Two servo motors drive a robot arm's joints by toothed belts, and each needs a mount on the turret's deck that also sets the belt's tension. The motor has a 60 mm square flange, a 50 mm pilot and four 5.5 mm holes on a 70 mm circle at 45°. Its axis lies 50 mm above the deck. The deck has M5 threads 35.5 mm to each side of the axis, at 8 and 23 mm behind the flange face, and a 6 mm pin 16 mm from the axis on the side away from the driven pulley, 15.5 mm behind that face. The belt rises at 23° and needs at least 2.5 mm of adjustment each way. At peak torque its tight side pulls 100 N harder than the slack one, 27 mm in front of the flange. The two drives are mirror images; 400 mounts a year.

The belt pulls on the shaft in front of the flange, so the mount must resist tipping and still slide. It is an angle milled in one piece from 6061, with no joint to slip.

The upright is 8 mm thick and 68 mm wide, with a 50 mm bore for the pilot and four M5 threads for the motor. The foot is 12 mm thick and 86 mm wide. It reaches 30 mm behind the flange face and 14 mm in front, so it supports the upright on both sides.

Four slots let the foot slide 3 mm each way, which changes the belt's centre distance by 3 × cos 23° = 2.8 mm. An M4 jack screw runs through the end of the foot into a longer slot and pushes on the deck's pin, so tension is set by turning a screw.

Slot and thread are repeated at the other end. One part then fits both mirrored drives.

The model, in FreeCAD:

```python
"""Motor mount. The origin lies on the motor's axis, in its flange face; the shaft points to +Y. A jack screw in the slot on the side away from the driven pulley pushes on a pin in the deck and pulls the belt tight."""

import math
import FreeCAD as App
import Part
from FreeCAD import Vector

SHOULDER_Z = 452
LEAD = 0.5
CLEAR = {2.5: 2.9, 3: 3.4, 4: 4.5, 5: 5.5, 6: 6.6}
DECK_Z, DECK_T = 334, 14
DECK_TOP = DECK_Z + DECK_T
MOTOR_PILOT = 50
MOTOR_PCD = 70
MOTOR_DROP = 54
MOTOR_Z = SHOULDER_Z - MOTOR_DROP
MOUNT_W, MOUNT_T, MOUNT_TOP, MOUNT_FOOT_W, MOUNT_FOOT_T, MOUNT_FOOT = 68, 8, 33, 86, 12, (-30, 14)
MOUNT_SLOTS, MOUNT_TRAVEL, JACK_X, JACK_Y = [(x, y) for x in (-35.5, 35.5) for y in (-23, -8)], 6, 16, -15.5


def polar(r, degrees):
    return r * math.cos(math.radians(degrees)), r * math.sin(math.radians(degrees))


def slot(x, y, z, travel, width, height):
    """A slot along X, centred on (x, y), from z upwards."""
    a, r = travel / 2, width / 2
    wire = Part.Wire([
        Part.LineSegment(Vector(x - a, y - r, z), Vector(x + a, y - r, z)).toShape(),
        Part.Arc(Vector(x + a, y - r, z), Vector(x + a + r, y, z), Vector(x + a, y + r, z)).toShape(),
        Part.LineSegment(Vector(x + a, y + r, z), Vector(x - a, y + r, z)).toShape(),
        Part.Arc(Vector(x - a, y + r, z), Vector(x - a - r, y, z), Vector(x - a, y - r, z)).toShape(),
    ])
    return Part.Face(wire).extrude(Vector(0, 0, height))


def corners(shape, x, z):
    """The edges along Y through the plate's thickness at (-x, z) and (x, z)."""
    return [e for e in shape.Edges
            if abs(e.CenterOfMass.y - MOUNT_T / 2) < 1e-4
            and abs(abs(e.CenterOfMass.x) - x) < 1e-4
            and abs(e.CenterOfMass.z - z) < 1e-4]


MOTOR_HOLES = [polar(MOTOR_PCD / 2, 45 + 90 * k) for k in range(4)]
JACK_WALL = MOUNT_FOOT_W / 2 - JACK_X - MOUNT_TRAVEL - 3

bottom = DECK_TOP - MOTOR_Z
foot = Part.makeBox(MOUNT_FOOT_W, MOUNT_FOOT[1] - MOUNT_FOOT[0], MOUNT_FOOT_T,
                    Vector(-MOUNT_FOOT_W / 2, MOUNT_FOOT[0], bottom))

half = [(MOUNT_FOOT_W / 2, bottom), (MOUNT_FOOT_W / 2, bottom + MOUNT_FOOT_T), (MOUNT_W / 2, bottom + MOUNT_FOOT_T), (MOUNT_W / 2, MOUNT_TOP)]
points = [Vector(x, 0, z) for x, z in half + [(-x, z) for x, z in half[::-1]]]
plate = Part.Face(Part.makePolygon(points + points[:1])).extrude(Vector(0, MOUNT_T, 0))
plate = plate.makeFillet(6.5, corners(plate, MOUNT_W / 2, bottom + MOUNT_FOOT_T))
plate = plate.makeFillet(4, corners(plate, MOUNT_W / 2, MOUNT_TOP))

mount = foot.fuse(plate).removeSplitter()

tools = [slot(x, y, bottom, MOUNT_TRAVEL, CLEAR[5], MOUNT_FOOT_T) for x, y in MOUNT_SLOTS]
tools += [slot(x, JACK_Y, bottom, 2 * MOUNT_TRAVEL, 6.2, MOUNT_FOOT_T) for x in (-JACK_X, JACK_X)]
tools.append(Part.makeCylinder(MOTOR_PILOT / 2, MOUNT_T, Vector(0, 0, 0), Vector(0, 1, 0)))
tools.append(Part.makeCone(MOTOR_PILOT / 2 + LEAD, MOTOR_PILOT / 2, LEAD, Vector(0, 0, 0), Vector(0, 1, 0)))
tools += [Part.makeCylinder(5 / 2, MOUNT_T, Vector(x, 0, z), Vector(0, 1, 0)) for x, z in MOTOR_HOLES]
tools += [Part.makeCylinder(4 / 2, JACK_WALL + 3,
                            Vector(k * MOUNT_FOOT_W / 2, JACK_Y, bottom + MOUNT_FOOT_T / 2),
                            Vector(-k, 0, 0)) for k in (-1, 1)]
for tool in tools:
    mount = mount.cut(tool)

result = mount.removeSplitter()
Part.show(result)
```
